Inside a robot's beam, one cross plate holds a gearbox above the shaft that it turns by belt. From the shaft's axis, the gearbox's axis is 85 mm up and needs 2 mm of adjustment each way; it has a 38.1 mm pilot and four M5 screws at 47.14 mm square. A screw block for the adjustment is fixed by two M4 screws, 16 mm apart and 37.5 mm up. The shaft runs in a 15 x 28 x 7 mm bearing that must be free to slide endways. The beam's 8 mm sides stand 96 mm apart, with openings 12.4 x 28.4 mm on the axis and M4 screws 29 mm above and below. A peg in a 12 mm cushion, 25 mm from the axis, must be stopped 21 degrees to each side of straight down. Torque reaches 20 N m. Two a year.

One plate carries both axes, so the belt's pull, 20 N m / 25.5 mm = 785 N, closes almost wholly inside it and hardly loads the beam. It is milled from 6061-T6 to 12 mm, which fits the openings and leaves room for M4 threads in its edges.

Tenons 28 mm high pass through the beam's sides. A 6.5 mm round relief at each root lets the cutter clear the corner, so the shoulders sit flat.

The gearbox's pilot and its four screws have upright slots with 4 mm of travel. The bearing's 28 mm bore goes straight through without a shoulder, so the bearing can slide.

The stop is an arc-shaped slot 14 mm wide at 25 mm radius, 1 mm clear of the cushion on each side. At 20 N m its end takes 800 N. Between slot and bearing bore, 25 - 7 - 14 = 4 mm of metal remains.

The model, in build123d:

```python
"""Motor plate."""

import math
from typing import NamedTuple
from build123d import *

ROLL = -11
TRAVEL = {"roll": (-185, 185), "swing": (-72, 92), "upper arm": (-93, 93), "elbow": (-93, 93), "wrist": (-92, 92)}
PITCH = {3: 0.5, 4: 0.7, 5: 0.8, 6: 1, 8: 1.25}  # ISO metric coarse
CORE = {3: 2.5, 4: 3.3, 5: 4.2, 6: 5, 8: 6.8}
LEAD_IN = 0.5  # chamfer on seats and shaft ends
BEARINGS = {6901: (12, 24, 6), 6902: (15, 28, 7), 7202: (15, 35, 11), 6803: (17, 26, 5), 6903: (17, 30, 7), 6003: (17, 35, 10)}
ARC_R = 25
ARC_W = 14
PEG_D = 6
CUSHION_D = 12
BELT_PITCH = 5
BIG = 32


class Belt(NamedTuple):
    """An endless belt from a driver at the origin to a follower on +x."""

    length: float
    driver: int
    follower: int
    turn: float  # the follower's angle

    @property
    def radii(self):
        return [teeth * BELT_PITCH / (2 * math.pi) for teeth in (self.driver, self.follower)]

    @property
    def centres(self):
        r1, r2 = self.radii
        free = self.length - math.pi * (r1 + r2)
        return (free + math.sqrt(free**2 - 8 * (r2 - r1) ** 2)) / 4

    @property
    def lean(self):
        return math.asin((self.radii[0] - self.radii[1]) / self.centres)

    @property
    def first_tooth(self):
        return (self.centres * math.cos(self.lean) + (math.pi / 2 - self.lean - math.radians(self.turn)) * self.radii[1]) % BELT_PITCH

    @property
    def driver_turn(self):
        return math.degrees(-self.lean - self.first_tooth / self.radii[0])


ROLL_BELT = Belt(330, BIG, BIG, ROLL)
NEMA = 57
NEMA_HOLES = 47.14
NEMA_PILOT = 38.1
MOTOR_SLOT, MOTOR_SLOT_W = 4, 5.8  # travel that tightens a belt
JACK_T = 12
JACK_FIXING = 16
JACK_GAP = 13
JACK_OFF = NEMA / 2 + JACK_GAP + JACK_T / 2
BEAM_GAP = 96
BEAM_T = 8
BEAM_TIP = 90
BEAM_TOP = BEAM_TIP / 2
RIB_T = 12
TENON_H = 28
RIB_SCREW_Z = 29
TENON_RELIEF = 6.5
MOTOR_PLATE_TOP, MOTOR_PLATE_R = 122, 5
DOG_D = 8
RING_TURN = TRAVEL["roll"][1] - 180 + math.degrees(math.asin((DOG_D + PEG_D) / 2 / ARC_R))  # to each side
HIGH = (Align.CENTER, Align.CENTER, Align.MAX)
X = Vector(1, 0, 0)
Z = Vector(0, 0, 1)


class Holes(NamedTuple):
    """One line of a hole table."""

    spots: list
    along: Vector
    d: float
    depth: float
    blind: bool = False
    thread: float = 0
    thread_depth: float = 0
    pitch: float = 0
    sink: float = 0
    fit: str = ""  # "ream" or "bore" for H7, "flat" for a counterbore


def tapped(spots, along, m, depth, blind=False):
    return Holes(spots, along, CORE[m], depth + blind * 2.5 * PITCH[m], blind, m, depth, PITCH[m])


def seat(spots, along, d, depth):
    return Holes(spots, along, d, depth, sink=d + 2 * LEAD_IN, fit="bore")


def cut_holes(table):
    for row in table:
        with Locations(*[Plane(spot, z_dir=-row.along) for spot in row.spots]):
            if row.depth:
                Cylinder(row.d / 2, row.depth, align=HIGH, mode=Mode.SUBTRACT)
            if row.thread:
                Cylinder(row.thread / 2, row.thread_depth, align=HIGH, mode=Mode.SUBTRACT)
            if row.sink:
                Cone(0, row.sink / 2, row.sink / 2, align=HIGH, mode=Mode.SUBTRACT)
            if row.blind:  # the drill's point
                with Locations((0, 0, -row.depth)):
                    Cone(0, row.d / 2, 0.3 * row.d, align=HIGH, mode=Mode.SUBTRACT)


RIB_HOLES = [tapped([(side * BEAM_GAP / 2, u * RIB_SCREW_Z, RIB_T / 2) for u in (-1, 1)], -side * X, 4, 10, blind=True) for side in (-1, 1)]
MOTOR_PLATE_HOLES = RIB_HOLES + [
    seat([(0, 0, 0)], Z, BEARINGS[6902][1], RIB_T),
    tapped([(side * JACK_FIXING / 2, ROLL_BELT.centres - JACK_OFF, RIB_T) for side in (-1, 1)], -Z, 4, RIB_T),
]


def motor_slots(y, slack=0):
    """Upright slots for a NEMA 23 gearbox: its pilot and four M5. `slack` lengthens them upward."""
    with BuildSketch() as slots:
        with Locations((0, y + slack / 2)):
            SlotCenterToCenter(MOTOR_SLOT + slack, NEMA_PILOT + 0.4, rotation=90)
            with GridLocations(NEMA_HOLES, NEMA_HOLES, 2, 2):
                SlotCenterToCenter(MOTOR_SLOT + slack, MOTOR_SLOT_W, rotation=90)
    return slots.sketch


def rib_outline(top=BEAM_TOP):
    with BuildSketch() as outline:
        with Locations((0, -BEAM_TOP)):
            Rectangle(BEAM_GAP, BEAM_TOP + top, align=(Align.CENTER, Align.MIN))
        if top > BEAM_TOP:
            fillet(outline.vertices().group_by(Axis.Y)[-1], MOTOR_PLATE_R)
        with GridLocations(BEAM_GAP, TENON_H + TENON_RELIEF, 2, 2):  # the cutter's way into the tenons' roots
            Circle(TENON_RELIEF / 2, mode=Mode.SUBTRACT)
        Rectangle(BEAM_GAP + 2 * BEAM_T, TENON_H)
    return outline.sketch


def stop_arc(middle, travel):
    """The way of a cushion that goes through so many degrees from end to end."""
    sweep = travel - math.degrees((ARC_W - CUSHION_D) / ARC_R)
    with BuildSketch() as way:
        with BuildLine(mode=Mode.PRIVATE):
            arc = CenterArc((0, 0), ARC_R, middle - sweep / 2, sweep)
        SlotArc(arc, ARC_W)
    return way.sketch


with BuildPart() as plate:
    with BuildSketch():
        add(rib_outline(MOTOR_PLATE_TOP))
        add(motor_slots(ROLL_BELT.centres), mode=Mode.SUBTRACT)
        add(stop_arc(-90, 2 * RING_TURN), mode=Mode.SUBTRACT)
    extrude(amount=RIB_T)
    cut_holes(MOTOR_PLATE_HOLES)

result = plate.part
```
